Design the seal between the steel deck of a heated bath and the removable plate that carries its pump and controls. Vapour must not escape between them.

Positions are from the plate's rear edge and its centre line, seen from the rear.

- The plate is 192 mm wide. Its flat underside runs 177.5 mm forward, where a bend begins.
- The deck's opening is 124 mm wide, from 38 to 168 mm forward, with 3 mm corners.
- Four M4 studs stand 84 mm either side, at 14 and 166 mm. Rings 8 mm across on them hold deck and plate 1.3 mm apart.
- A 10 mm cable sleeve passes 53 mm to the right, at 17 mm.
- Vapour of water, glycol or silicone oil, from a bath at −20 to 200 °C.
- The plate is lifted off for service and must seal again.
- 1,500 a year.

Thin sheet metal held by only four studs can't press a hard gasket evenly, so the seal has to be soft. I choose closed-cell silicone sponge, which stands 200 °C and doesn't soak up water or glycol. Silicone oil does soak into silicone rubber, and swells and softens it. Its condensate meets the edge round the opening and, from the open bath in front of the plate, the gasket's front edge. So on a bath run with silicone oil both edges are checked whenever the plate is lifted, and a gasket that is swollen or soft there is replaced.

The sheet is 2 mm thick. The rings stop it at 1.3 mm, a squeeze of 35%, however hard the nuts are tightened. Its stud holes are 8.5 mm, so the rings stand inside them and meet metal on both sides.

The outline follows the plate's flat, 192 × 177.5 mm, and stops where the bend begins, because the sponge would not be pressed beyond it. The opening matches the deck's, so nothing hangs over the bath. The sleeve gets a 10.3 mm hole.

It is cut in one piece on a steel-rule die, without a joint that could leak. The narrowest web is about 7 mm, beside the front stud holes.

CAD program (CadQuery, mm):

```python
"""Gasket between deck and plate.

Seen from the rear, x runs to the right and y forward. The origin is on the centre line,
166 mm forward of the plate's rear edge, in the gasket's upper face.
"""

import cadquery as cq

WELL_W, WELL_L, WELL_Y = 124, 130, -63  # the deck's opening: width, length, y of its middle
LIMITER_D = 8
HARNESS = (53, -149)
SLEEVE_HOLE = 10.3
PLATE_X = 96
PLATE_REAR = -166
PLATE_FRONT = 14.5
PLATE_T = 1.5
PLATE_STUDS = [(x, y) for x in (-84, 84) for y in (-152, 0)]
HEAD_GASKET_T = 2

well = (
    cq.Workplane("XY", origin=(0, WELL_Y, 0))
    .rect(WELL_W, WELL_L)
    .extrude(-HEAD_GASKET_T)
    .edges("|Z")
    .fillet(3)
)

gasket = (
    cq.Workplane("XY", origin=(0, PLATE_REAR, -HEAD_GASKET_T))
    .box(
        2 * PLATE_X,
        PLATE_FRONT - 2 * PLATE_T - PLATE_REAR,
        HEAD_GASKET_T,
        centered=(True, False, False),
    )
    .edges("|Z")
    .fillet(2)
    .cut(well)
    .copyWorkplane(cq.Workplane("XY"))
    .pushPoints(PLATE_STUDS)
    .hole(LIMITER_D + 0.5, HEAD_GASKET_T)
    .copyWorkplane(cq.Workplane("XY"))
    .pushPoints([HARNESS])
    .hole(SLEEVE_HOLE, HEAD_GASKET_T)
)

result = gasket
```
